In a circuit breaker's toggle, two upper links hang on one lever, the cradle, and must swing on it as a pair. This pin joins the three.
- Datum: the cradle's middle plane. The cradle is 2.0 mm thick, with a 3.5 mm hole, and must turn freely.
- One link lies on each side, from 1.1 to 2.3 mm out, with a 2.5 mm hole. Both must be fast on the pin.
- With the contacts closed, the links push with about 420 N along their length and 285 N across it, roughly 500 N together (estimates).
- Two tension springs sweep past on either side at each switching. Their coils come within 3.05 mm of the datum.
- Never taken apart; greased once.
- 100,000 a year.

The pin has to grip two links and still let the cradle between them turn. A stepped shape does both. The body is 3.4 mm in diameter and 2.2 mm long, so the links clamp against its shoulders and the 2.0 mm cradle keeps 0.2 mm of side play. In its 3.5 mm hole it has 0.1 mm of play.

A 2.5 mm tenon at each end passes through a link and is riveted over. The heads are only 0.5 mm high and end 2.8 mm from the middle, which leaves 0.25 mm to the passing springs. A full rivet head, about 1.5 mm high, would be struck.

Each tenon takes half the load in shear: 250 / 4.9 = 51 MPa. The body presses on the cradle with 500 / (3.4 x 2) = 74 MPa. Bolt steel 23MnB4 carries both, and its ends are soft enough to rivet. It is cold headed from 3.4 mm wire and zinc plated.

CAD program (CadQuery, mm):

```python
"""Link pin."""

import cadquery as cq

PIN_D = 4
STEEL_T = 1.2
HEAD_H = 0.5
UPPER_X = 1.1
FRAME_X = 14.4
PINS = {  # body, length between the shoulders, riveted ends
    "Frame pin": (PIN_D - 0.1, 2 * FRAME_X, 3),
    "Link pin": (3.4, 2 * UPPER_X, 2.5),
}


def riveted_end(d, at, staked=True):
    """Half the section of a low head that starts at this height, or of the length that gives it."""
    if staked:
        return [(d / 2, at), (0.7 * d, at), (0.7 * d, at + HEAD_H), (0, at + HEAD_H)]
    return [(d / 2, at + 2 * HEAD_H), (0, at + 2 * HEAD_H)]


def both_ends(lower, upper):
    return [(r, -z) for r, z in reversed(lower)] + upper


def pin_profile(name, staked=True):
    d, length, tenon = PINS[name]
    half = [(d / 2, length / 2), (tenon / 2, length / 2), *riveted_end(tenon, length / 2 + STEEL_T, staked)]
    return both_ends(half, half)


staked = True
profile = pin_profile("Link pin", staked)

result = cq.Workplane("XZ").polyline(profile).close().revolve(360, (0, 0), (0, 1))
```
